- First link of a robot's leg. It joins a hip servo, which turns it about a vertical axis, to the servo that lifts the leg about a horizontal one.
- Datum: the vertical axis at the hip servo's mid-height; x outward. The lift axis crosses at x 43.
- Both servos: a 22 mm horn, face 21 mm from the middle, four M2 screws on a 16 mm circle. Opposite, an idler bush with an 8 mm journal takes an arm between 21 and 26 mm from the middle. The case between them reaches 38.4 mm from the axis at its tail and 11.5 mm at its nose. On the tail's side it is 32 mm wide and 38 mm deep along the axis; the nose is 24.8 mm wide and, beside horn and idler, 32 mm deep. The hip servo's tail points inward, the lift servo's along the next link.
- The hip's horn faces down. The lift horn is on one side in right legs and on the other in left legs; one piece should serve both.
- Turns: up to 70° each way at the hip, −3 to 177° from upright at the lift.
- Loads: 1.5 N m at either horn; 40 N upward at a foot 130 mm from the hip axis.
- Dry, dusty ground; 60 a year.

Each servo wants an arm on both faces, and the axes cross at right angles only 43 mm apart. The link is therefore two crossed forks in one piece, whose arms widen into each other. Where the two throats meet, a window with round corners opens.

It is printed in PETG on its lower arm, with five perimeters. Printed holes would not line up well enough, so each fork's 8.2 mm pivot holes are drilled in line afterwards. The upper arm's inner face is printed on supports and is set back 0.4 mm for its roughness.

The arms are 5 mm thick and 42 mm apart. Every arm has both the pivot hole and four sunk screw holes, so it takes a horn or a bush, and one piece serves right and left. At stall each horn screw carries 1.5/(4 × 0.008) = 47 N. Crescent seats catch the horn's rim and centre it as the fork slides on: one on the lower arm and one on each cheek.

The model, in build123d:

```python
"""Coxa."""

from build123d import *

COXA = 43
M2_HOLE = 2.4
M2_HEAD_ROOM = 4.4
LEAD_IN = 0.5
HORN_D = 22
HORN_PCD = 16
FORK_IN, FORK_OUT, HUB_R = 21, 26, 11.5
PIVOT_HOLE, HORN_SINK = 8.2, 1.4  # both arms are drilled in line
HORN_SEAT_R, HORN_SEAT_H, HORN_SEAT_ARC = HORN_D / 2 + 0.1, 1.6, 80  # a fork slides on until this seat takes the horn's rim, which centres it
SUPPORT_RELIEF = 0.4  # on the one inner face that is printed on supports
COXA_FLARE = [(0, HUB_R), (7, 13.5), (14, 20), (24, FORK_OUT)]  # seen from above
COXA_CHEEK = [(COXA, HUB_R), (35, 13.8), (25, 21), (12, FORK_OUT)]  # seen from the side
COXA_LIFT_THROAT, COXA_YAW_THROAT = (15, 23.5), (21, 13)  # each: x at its tip, x where it is full width
COXA_WINDOW, COXA_WINDOW_R = 41.4, 14
BASE = (Align.CENTER, Align.CENTER, Align.MIN)
TOP = (Align.CENTER, Align.CENTER, Align.MAX)


def pivot_cutter(clock, leading):
    """What a fork loses about its axis z. Both arms take either the horn's screws or the idler bush; the edge that goes on first has a lead-in."""
    with BuildPart() as cutter:
        with BuildSketch(Plane.XZ):
            r = PIVOT_HOLE / 2
            Polygon((0, FORK_IN - 0.1), (r + LEAD_IN, FORK_IN - 0.1), (r, FORK_IN + LEAD_IN - 0.1), (r, FORK_OUT - LEAD_IN + 0.1), (r + LEAD_IN, FORK_OUT + 0.1), (0, FORK_OUT + 0.1), align=None)
        revolve(axis=Axis.Z)
        with BuildSketch(Plane.XZ.rotated((0, 0, leading - 70))):
            Polygon((HUB_R - 0.8, FORK_IN - 0.1), (HUB_R + 0.1, FORK_IN - 0.1), (HUB_R + 0.1, FORK_IN + 0.8), align=None)
        revolve(axis=Axis.Z, revolution_arc=140)
        with Locations((0, 0, FORK_OUT - HORN_SINK)), PolarLocations(HORN_PCD / 2, 4, clock):
            Cylinder(M2_HEAD_ROOM / 2, HORN_SINK + 0.1, align=BASE)
            Cylinder(M2_HOLE / 2, FORK_OUT - FORK_IN, align=TOP)
        mirror(about=Plane.XY)
    return cutter.part


def horn_seat(toward):
    """The seat for a horn's rim on the lower arm of a fork about z, on the side of its link."""
    with BuildPart() as seat:
        with BuildSketch(Plane.XZ.rotated((0, 0, toward - HORN_SEAT_ARC / 2))):
            r, floor, top = HORN_SEAT_R, -FORK_IN - 0.1, HORN_SEAT_H - FORK_IN
            Polygon((r, floor), (r + 1.5 + top - floor, floor), (r + 1.5, top), (r, top), align=None)
        revolve(axis=Axis.Z, revolution_arc=HORN_SEAT_ARC)
    return seat.part


with BuildPart() as coxa:
    with BuildSketch():  # from above: the yaw hub widens into the lift fork
        with BuildLine():
            CenterArc((0, 0), HUB_R, 180, -90)
            Spline(*COXA_FLARE, tangents=[(1, 0), (1, 0)])
            Polyline(COXA_FLARE[-1], (COXA + 2 * HUB_R, FORK_OUT), (COXA + 2 * HUB_R, FORK_IN), (COXA_LIFT_THROAT[1], FORK_IN))
            Bezier((COXA_LIFT_THROAT[1], FORK_IN), (COXA_LIFT_THROAT[0] + 3, FORK_IN - 4), (COXA_LIFT_THROAT[0], 8), (COXA_LIFT_THROAT[0], 0))
            mirror(about=Plane.XZ)
        make_face()
    extrude(amount=FORK_OUT + 1, both=True)
    with BuildSketch(Plane.XZ):  # from the side: the lift hub widens into the yaw fork
        with BuildLine():
            CenterArc((COXA, 0), HUB_R, 0, 90)
            Spline(*COXA_CHEEK, tangents=[(-1, 0), (-1, 0)])
            Polyline(COXA_CHEEK[-1], (-2 * HUB_R, FORK_OUT), (-2 * HUB_R, FORK_IN), (COXA_YAW_THROAT[1], FORK_IN))
            Bezier((COXA_YAW_THROAT[1], FORK_IN), (COXA_YAW_THROAT[0] - 3, FORK_IN), (COXA_YAW_THROAT[0], 10), (COXA_YAW_THROAT[0], 0))
            mirror(about=Plane.XZ)
        make_face()
    extrude(amount=FORK_OUT + 1, both=True, mode=Mode.INTERSECT)
    with BuildSketch(Plane.YZ):  # the window where the two throats meet
        RectangleRounded(COXA_WINDOW, COXA_WINDOW, COXA_WINDOW_R)
    extrude(amount=COXA, mode=Mode.SUBTRACT)
    add(pivot_cutter(0, 180), mode=Mode.SUBTRACT)
    add(horn_seat(0))
    with Locations((0, 0, FORK_IN - 0.1)):
        Cylinder(HUB_R + 3, SUPPORT_RELIEF + 0.1, align=BASE, mode=Mode.SUBTRACT)
    with Locations(Plane.XZ.location * Pos(COXA, 0, 0)):
        add(pivot_cutter(0, 0), mode=Mode.SUBTRACT)
        add([horn_seat(180), horn_seat(180).mirror(Plane.XY)])

result = coxa.part
```
